Design the base of a beer tap's column, a painted steel tube 100 mm square outside with 2 mm walls and 4 mm corners, which stands on a 5 mm floor plate. From the column's centre, the floor plate has four holes countersunk from below for M5 at ±34 mm both ways, and a cooled beer line 38 mm in diameter comes up 8 mm behind the centre. Someone may press 100 N on a drip tray as far as 208 mm in front of the centre; the place is damp with condensation, nobody can reach inside the tube with a spanner, and a few tens are needed each year.

Since nothing can be held inside the tube, the threads must be in the foot itself. A flat plate welded under the tube gives them. S235 matches the tube, so both are welded and then painted together.

The plate is 100 mm square with the tube's 4 mm corners, so the outside runs through flush. It is 8 mm thick for the sake of the threads: a 12 mm countersunk screw passes the 5 mm floor and leaves 7 mm in the plate, 1.4 diameters.

The load is small. Tipping about the front edge, 100 N × 158 mm is held by the two rear screws, 84 mm from that edge: 94 N each.

The hole for the beer line is 42 mm across and set 8 mm back, which leaves 2 mm round the line. Laser cutting gives outline and hole in one pass; the four M5 holes are then drilled and tapped through.

The model, in CadQuery:

```python
"""Column foot."""

import cadquery as cq

COLUMN_X = -610
COLUMN_SIDE = 100
COLUMN_R = 4

VALVE_AT, FOOT_PLATE_T = (COLUMN_X - 8, 0), 8
PYTHON_D = 38  # the cooled beer line, whose centre is VALVE_AT

result = (
    cq.Workplane("XY")
    .rect(COLUMN_SIDE, COLUMN_SIDE)
    .extrude(FOOT_PLATE_T)
    .edges("|Z")
    .fillet(COLUMN_R)
    .faces(">Z")
    .workplane(origin=(0, 0, 0))
    .pushPoints([(VALVE_AT[0] - COLUMN_X, VALVE_AT[1])])
    .hole(PYTHON_D + 2 * 2)
    # floor screws
    .faces(">Z")
    .workplane(origin=(0, 0, 0))
    .rarray(2 * 34, 2 * 34, 2, 2)
    .hole(5)
)
```
